This is the right flank of a pallet stacker's body. Measure x from its mast-side edge, z from the floor.

- Two bulkheads stand against its inner face, at x 21 to 40 and 260 to 273.
- A battery box leaves through it sideways. Its end panel spans x 44 to 260 and z 235 to 801, with 12 mm upper corners.
- A deck lies on top at z 850, held by M6 screws at x 70 and 340, 47 mm in from the outer face.
- A foot guard is screwed on from outside: M8 at x 62 and 248, z 92 and 206.
- An 8 mm skirt continues the flank from x 470, z 60 to 238.
- A plastic cover tucks in behind the wall from x 392. Its M6 screws pass at (446, 445) and (412, 700).
- A 40 mm vent plug sits at (368, 509).
- 150 a year.

The battery decides this wall: its opening removes 574 mm of a 790 mm height. I cut it from 7.94 mm S355 plate by laser. That gauge matches the skirt for a butt weld and gives the M8 guard screws about one diameter of thread.

The window runs from x 36 to 264 and z 231 to 805. This leaves the panel 4 mm below, above and at the rear, and 8 mm at the mast side. Both upright edges of the window lie over a bulkhead, which backs them.

Only 45 mm of plate remains above the window. The top edge is therefore folded inward by 65 mm, which stiffens that strip and gives the deck a seat with tapped M6 holes. The rear edge curves from x 470 at the skirt to x 390 near the top and keeps both cover screws inside it. Their holes are 8 mm, to let the cover find its place.

The model, in build123d:

```python
"""Side wall right."""

import math
from build123d import *

X, Y, Z = Vector(1, 0, 0), Vector(0, 1, 0), Vector(0, 0, 1)
CUT = Mode.SUBTRACT


def both(u):
    return (-u, u)


def grid(us, vs):
    return [(u, v) for u in us for v in vs]


T3 = 3.04
T5 = 4.76
T8 = 7.94
T16 = 15.88
BEND_R = {T3: 4, T5: 6, T8: 12, T16: 48}
HALF, BODY_LOW, BODY_TOP, FLANGE_Y = 395, 60, 850, 330
WALL_EDGE = [(470, 238), (449, 580), (390, 826)]
SKIRT_X, SKIRT_TOP = WALL_EDGE[0]
WINDOW_X, WINDOW_Z = (36, 264), (231, 805)
VENT, VENT_D = (368, 509), 40
GUARD_BOLTS = grid((62, 248), (92, 206))
COVER_SCREWS = [(446, 445), (412, 700)]
DECK_SCREWS = grid((70, 340), both(348))
WALL_PATH, FLANGE_SCREWS = [(0, BODY_LOW), (0, BODY_TOP), (FLANGE_Y - HALF, BODY_TOP)], [(x, y - HALF) for x, y in DECK_SCREWS if y > 0]


def at_x(x):
    """Sketch plane across x, with coordinates (y, z)."""
    return Plane.YZ.offset(x)


def at_y(y):
    """Sketch plane across y, with coordinates (x, z)."""
    return Plane.XZ.offset(-y)


def at_z(z):
    return Plane.XY.offset(z)


def outline(*corners, mode=Mode.ADD):
    """Adds a closed outline to the open sketch. A corner is (u, v) or (u, v, radius)."""
    area = sum(a[0] * b[1] - b[0] * a[1] for a, b in zip(corners, corners[1:] + corners[:1]))
    with BuildSketch() as figure:
        Polygon(*[c[:2] for c in corners[::1 if area > 0 else -1]], align=None)
        for u, v, *radius in corners:
            if radius and radius[0]:
                fillet(figure.vertices().sort_by_distance((u, v, 0))[0], radius[0])
    add(figure.sketch, mode=mode)


def holes(spots, d):
    with Locations(*spots):
        Circle(d / 2, mode=CUT)


def strip(path, t, r):
    """Adds the section of a bent strip to the open sketch: t thick, left of the path, with inner radius r."""
    points = [Vector(*p) for p in path]
    ways = [(b - a).normalized() for a, b in zip(points, points[1:])]
    right, left = [], []
    for p, a, b in zip(points, [ways[0], *ways], [*ways, ways[-1]]):
        turn = a.cross(b).Z
        q = p + Z.cross(a + b) * (t / (1 + a.dot(b)))
        right.append((p.X, p.Y, r + t if turn > 1e-6 else r if turn < -1e-6 else 0))
        left.append((q.X, q.Y, r if turn > 1e-6 else r + t if turn < -1e-6 else 0))
    outline(*right, *reversed(left))


def boss(axis, spots, d, a, b, mode=Mode.ADD):
    """Round bosses along X, Y or Z, from a to b."""
    with BuildSketch(at_x(a) if axis == X else at_y(a) if axis == Y else at_z(a)) as rounds:
        with Locations(*spots):
            Circle(d / 2)
    extrude(rounds.sketch, abs(b - a), dir=axis * math.copysign(1, b - a), mode=mode)


def bore(axis, spots, d, a, b):
    boss(axis, spots, d, a, b, CUT)


def make_side_wall_left():
    with BuildPart() as wall:
        with BuildSketch(at_x(0)):
            strip(WALL_PATH, T8, BEND_R[T8])
        extrude(amount=SKIRT_X)
        with BuildSketch(at_y(0)):
            with BuildLine():
                Polyline(WALL_EDGE[-1], (WALL_EDGE[-1][0], BODY_TOP), (0, BODY_TOP), (0, BODY_LOW), (SKIRT_X, BODY_LOW), WALL_EDGE[0])
                ThreePointArc(*WALL_EDGE)
            make_face()
            (x0, x1), (z0, z1) = WINDOW_X, WINDOW_Z
            outline((x0, z0, 4), (x1, z0, 4), (x1, z1, 16), (x0, z1, 16), mode=CUT)
            holes([VENT], VENT_D)
            holes(GUARD_BOLTS, 8)
            holes(COVER_SCREWS, 8)
        extrude(amount=HALF, mode=Mode.INTERSECT)
        bore(Z, FLANGE_SCREWS, 6, BODY_TOP - T8, BODY_TOP)
    return wall.part


with BuildPart() as wall:
    add(mirror(make_side_wall_left(), Plane.XZ, mode=Mode.PRIVATE))

result = wall.part
```
